- Connects the high-voltage pin of an ion pump to its two anodes, at +7 kV in ultra-high vacuum. The pump draws 10 W at 1e-4 Pa.
- Datum: the pump's vertical axis, and the top faces of the two anode arms, which are level.
- Anode arms: each has a 3.4 mm hole for an M3 screw, 44 mm from the axis, on opposite sides.
- Pin: 2.4 mm across and horizontal, in the same vertical plane as the holes. Its underside is 41.7 mm above the datum, and it is bare from 23 to 40 mm from the axis. It sits in a brazed ceramic insulator that must not be levered.
- Movement: the anodes can rise 0.8 mm towards the pin.
- Earthed neck: 102 mm bore, from 23.9 mm above the datum upwards. Keep at least 3 mm from it.
- Access: the part goes in from below. The pin joint is made through a 100 mm opening above.
- Bakes at 300 °C; 300 needed a year.

The current is only 10 / 7000 = 1.4 mA, so flexibility decides the section. I use 0.5 mm 304L strip, 10 mm wide, cut by laser and bent from one piece.

A flat bar, 98 mm long with two 3.4 mm holes at 88 mm, joins the anodes. From it a loop runs 25 mm to the side, rises 41.7 mm and comes back under the pin, 29 mm from the axis. The end lies on the bare part of the pin and can be welded from above.

A straight upright strip would pass the anodes' 0.8 mm of movement directly to the brazed insulator. The loop bends instead. I estimate its stiffness at 3 to 5 N/mm, so the pin would feel at most 0.8 × 5 = 4 N; this is still to be measured.

The loop's outer corner is √(34² + 25²) = 42.2 mm from the axis, which leaves 8.8 mm to the neck. The bends have a 1 mm inner radius. The burrs must come off, because a field at 7 kV would concentrate there.

The model, in build123d:

```python
"""Link. A bar across both anodes, and a springy loop that ends under the pin and spares it their movement."""

from build123d import *

HEIGHT = 255
MID = HEIGHT / 2
FOIL = 0.5
STRIP = 1
CLEAR = {3: 3.4, 4: 4.5, 6: 6.6, 8: 8.4}
FLANGE_Z = 286
HV_Z = FLANGE_Z - 16
PIN_D = 2.4
CELL_D = 18
CELL_ROW = 11
STRAP_H = CELL_ROW * CELL_D + 2 * STRIP
END_PLAY = 0.8  # the anodes can rise this far towards the pin
LINK_W, LINK_PITCH, LOOP_X, LOOP_Y = 10, 88, 29, 25
LINK_Z = MID + (STRAP_H - END_PLAY) / 2
LOOP_H = HV_Z - PIN_D / 2 - LINK_Z
X, Y, Z = Vector(1, 0, 0), Vector(0, 1, 0), Vector(0, 0, 1)
ON_EDGE = (Align.CENTER, Align.MIN)


def at(origin, up, along=Z):
    """The place of a piece whose z points up and whose x points along."""
    return Plane(origin, along, up).location


def channel(length, width, depth, t, r):
    """A sheet bent to a U: its back on z = 0, its length along x."""
    with BuildPart() as part:
        with BuildSketch(Plane.YZ):
            RectangleRounded(width, 2 * depth, r + t, align=ON_EDGE)
            offset(amount=-t, mode=Mode.SUBTRACT)
            Rectangle(width, depth, align=ON_EDGE, mode=Mode.INTERSECT)
        extrude(amount=length / 2, both=True)
    return part.part


with BuildPart() as part:
    with BuildSketch():
        SlotCenterToCenter(LINK_PITCH, LINK_W)
        with GridLocations(LINK_PITCH, 0, 2, 1):
            Circle(CLEAR[3] / 2, mode=Mode.SUBTRACT)
    extrude(amount=FOIL)
    with Locations(at((LOOP_X, LOOP_Y, LOOP_H / 2), -Y, X)):
        add(channel(LINK_W, LOOP_H, LOOP_Y + LINK_W / 2, FOIL, 2 * FOIL))

result = part.part
```
